Fifty a year are needed of a pivot block that carries a robot's rocking castor axle on a fixed 20 mm pin. The block stands on a plate with two 9 mm holes 52 apart, square to the pin, whose axis runs 60.2 above the plate; it holds a flanged bronze bush, 24 mm outside, 25 long over its 2 mm flange. Along the pin, from the block's middle, a bar stands 30 away on one side and a fixed hanger 14.8 on the other, where the flange runs; another plate lies 60.2 above the pin. The axle rocks 7.5° each way, in mud and water. Two such blocks, 100 apart along the pin, carry 1310 N downward and 660 N sideways, across the pin. The castors' wheels trail 65 to either side of the blocks' middle, so one block takes up to 1510 N downward, while the other is pulled upward with up to 200 N. The castors swivel freely, so the sideways force acts midway between the blocks, and each takes 330 N of it.

The hanger's side limits the thickness: 14.8 less the 2 mm flange and 0.3 of play leaves 12.5 from the middle, so the block is 25 thick. On the pin, 1510 N over 20 × 25 mm press with 3.0 MPa, little for a bronze bush.

The sideways force acts 60.2 above the plate. It tips the block with 330 × 60.2 = 20 N m, and over screws 52 apart that is 380 N in one of them. The upward pull of 200 N adds 100 N to each screw, which makes 480 N. The foot is therefore 80 wide, and its M8 threads are 18 deep, as they are cut in aluminium.

Above the foot the flanks taper to a rounded top 23 over the axis, leaving 11 of metal above the bush.

The shape is a plain outline, milled from 6061 plate and bored for the bush. Both ends of the bore are chamfered to lead it in, and anodising protects the block.

CAD program (build123d, mm):

```python
"""Rocker lug, about the middle of its bore: the pin lies along Z, and the foot looks to -Y, 60.2 from the pin's axis."""

from math import radians, tan
from build123d import *

SIDES = (-1, 1)  # left, right
CUT = Mode.SUBTRACT
PLATE_3_8 = 9.53
PITCH = {3: 0.5, 4: 0.7, 5: 0.8, 6: 1, 8: 1.25, 10: 1.5, 12: 1.75}
DECK_UNDER = 425
CASTOR_H = 295
ROCKER_TOP = CASTOR_H + PLATE_3_8
PIVOT_Z = (ROCKER_TOP + DECK_UNDER) / 2
BLOCK_RISE, BLOCK_W, BLOCK_T, BLOCK_R, BLOCK_FOOT, BLOCK_FEET = DECK_UNDER - PIVOT_Z, 80, 25, 23, 22, 52
BUSH_D = 24


def pair(span, at=(0, 0)):
    return [(at[0] + s * span / 2, at[1]) for s in SIDES]


def rod(d, z0, z1, at=((0, 0),), on=Plane.XY, mode=Mode.ADD):
    """Extrudes circles from z0 to z1 above a plane."""
    with BuildSketch(on.offset(z0)) as outline:
        with Locations(*at):
            Circle(d / 2)
    extrude(outline.sketch, z1 - z0, mode=mode)


def bore(d, z0, z1, at=((0, 0),), on=Plane.XY):
    rod(d, z0, z1, at, on, CUT)


def rounded(points, on=Plane.XY):
    """A polygon of (u, v) or (u, v, corner radius)."""
    with BuildSketch(on) as outline:
        with BuildLine():
            Polyline(*[p[:2] for p in points], close=True)
        make_face()
        for u, v, r in [p for p in points if len(p) > 2]:
            fillet(outline.vertices().sort_by_distance((u, v, 0))[0], r)
    return outline.sketch


def prism(points, z0, z1, on=Plane.XY, mode=Mode.ADD):
    extrude(rounded(points, on.offset(z0)), z1 - z0, dir=on.z_dir, mode=mode)


def tapped(d, thread, drilled, top, at=((0, 0),), on=Plane.XY, pitch=None):
    """Blind tapped holes from top down, with their core holes and drill points."""
    core = d - (pitch or PITCH[d])
    bore(d, top - thread, top, at, on)
    blind(core, drilled, top, at, on)


def blind(d, depth, top, at=((0, 0),), on=Plane.XY):
    """Drilled holes from top down, ending in a 140 degree point."""
    point = d / 2 * tan(radians(20))
    bore(d, top - depth, top, at, on)
    with Locations(*[on.location * Pos(u, v, top - depth - point / 2) for u, v in at]):
        Cone(0, d / 2, point, mode=CUT)


BLOCK_TAP = (8, 18, 23)
BLOCK_OUTLINE = [(-BLOCK_W / 2, -BLOCK_RISE), (BLOCK_W / 2, -BLOCK_RISE), (BLOCK_W / 2, BLOCK_FOOT - BLOCK_RISE, 10), (BLOCK_R - 3, BLOCK_R, 15),
                 (3 - BLOCK_R, BLOCK_R, 15), (-BLOCK_W / 2, BLOCK_FOOT - BLOCK_RISE, 10)]
hole = BUSH_D

with BuildPart() as block:
    prism(BLOCK_OUTLINE, -BLOCK_T / 2, BLOCK_T / 2)
    bore(hole, -BLOCK_T / 2, BLOCK_T / 2)
    chamfer([e for e in block.edges().filter_by(GeomType.CIRCLE) if e.is_closed], 0.4)
    tapped(*BLOCK_TAP, BLOCK_RISE, pair(BLOCK_FEET), Plane.XZ)

result = block.part
```
